In a robot joint, torque leaves the thin toothed cup of a strain-wave gear through this part, which also carries the output bearing's inner ring. 40 a year; inside a greased, sealed joint.

Datum: the bearing's gear-side face, z toward the output.
- Bearing: crossed roller, 40 mm bore, 8 mm wide. A loose sleeve follows to z 13.5, then the output flange, with a recess 40.06 mm across and 1.5 mm deep.
- Gear cup: its face at z -2, bore 27 mm, boss 6.5 mm thick. It must run true to the bearing.
- Six M3 screws on radius 16.5, from 0°, run from flange to cup and must clamp the bearing's inner ring, with 3.1 kN each.
- Two 3 mm pins at 30 and 210° on that radius carry 74 Nm peak.
- A slip ring 22 mm across passes through the middle. An encoder ring, 24 mm outside, sits at z -11 to -8.

Running true comes first, so bearing seat, shoulder and the 26.99 mm spigot for the gear cup are turned in one chucking.

The seat is 39.99 mm across. It ends at z 14.7, 0.3 mm short of the flange's recess, so the screws' whole 18.6 kN goes through sleeve and inner ring into the shoulder. That shoulder is 44 mm across and 2 mm thick. It shears at 18,600 / (π x 40 x 2) = 74 MPa, and I choose 7075-T6 for the margin.

The pins carry 74 / (2 x 0.0165) = 2.24 kN each. Their holes, reamed to 2.98 mm for a press fit, are 16.7 mm long. The force enters at the cup's end and leaves at the flange's, so each has half that length at best: 2,240 / (3 x 8.35) = 89 MPa on average, and more near the faces. 7075-T6 yields at some 500 MPa. The screw holes are 3.4 mm clearance.

A 24 mm bore clears the slip ring by 1 mm a side and takes the encoder ring in the spigot, whose wall is then 1.5 mm. The hub stays uncoated, which keeps the fits as turned.

The model, in FreeCAD:

```python
"""Large output hub. Here z = 0 is the middle of the joint's band; the brief's datum, the bearing's gear-side face, lies at z = 13.5."""

import math
import FreeCAD as App
import Part
from FreeCAD import Vector

CLEARANCE = {2: 2.4, 2.5: 2.9, 3: 3.4, 4: 4.5, 5: 5.5, 6: 6.6, 8: 9}
PRESS = 0.01
Z = Vector(0, 0, 1)
HUB_PILOT = 1.5
CLAMP_GAP = 0.3
ENCODER_T = 3

screws = 6
cross = (20, 28)
cross_z = 13.5
land = 22
web = (27, 35)
shoulder = 2
hub_bore = 12
spigot = 13.5
output_screw = (3, 30)
output_r = 16.5
dowels = (3, 28, 10)
capsule_z = 6.5

hub_z = cross_z - shoulder
hub_top = web[0] + HUB_PILOT - CLAMP_GAP
encoder_z = (capsule_z - 1 - ENCODER_T, capsule_z - 1)


def polar(r, angle, z=0):
    return Vector(r * math.cos(math.radians(angle)), r * math.sin(math.radians(angle)), z)


def ring_of(count, phase=0):
    return [phase + k * 360 / count for k in range(count)]


def broken(points):
    """A turned outline (r, z) in which a third number chamfers that corner."""
    out = []
    for before, p, after in zip(points[-1:] + points[:-1], points, points[1:] + points[:1]):
        if len(p) == 2:
            out.append(p)
        else:
            out += [tuple(a + (b - a) * p[2] / math.dist(p[:2], q[:2]) for a, b in zip(p[:2], q[:2])) for q in (before, after)]
    return out


def turned(points):
    """The face that a turned outline is revolved from."""
    corners = [Vector(r, 0, z) for r, z in broken(points)]
    return Part.Face(Part.makePolygon(corners + corners[:1]))


def through_hole(d, angle, top, bottom):
    return Part.makeCylinder(d / 2, top - bottom + 1, polar(output_r, angle, bottom - 0.5), Z)


def output_dowels(top, bottom, play):
    """Two pins, pressed into the output hub, take the torque from the flexspline (the gear cup) to the output flange."""
    return [through_hole(dowels[0] + 2 * play, t, top, bottom) for t in ring_of(2, 180 / screws)]


def hub_spigot():
    """Its radius, from and to. It centres the flexspline, and is turned in one chucking with the bearing's seat."""
    return spigot - PRESS / 2, encoder_z[0] - 0.5, hub_z


def output_hub_outline():
    """Its top stays short of the flange, so the output screws' whole force goes through the seal sleeve and the bearing's inner ring."""
    seat = cross[0] - PRESS / 2
    spigot_r, low, high = hub_spigot()
    return [(hub_bore, low, 0.3), (spigot_r, low, 0.3), (spigot_r, high), (land, high), (land, cross_z), (seat, cross_z), (seat, hub_top, 0.3), (hub_bore, hub_top, 0.3)]


def output_hub_holes():
    return [through_hole(CLEARANCE[output_screw[0]], t, hub_top, hub_z) for t in ring_of(screws)]


def hub_dowels():
    return output_dowels(hub_top, hub_z, -PRESS)


part = turned(output_hub_outline()).revolve(Vector(0, 0, 0), Z, 360)
result = part.cut(output_hub_holes() + hub_dowels())
Part.show(result)
```
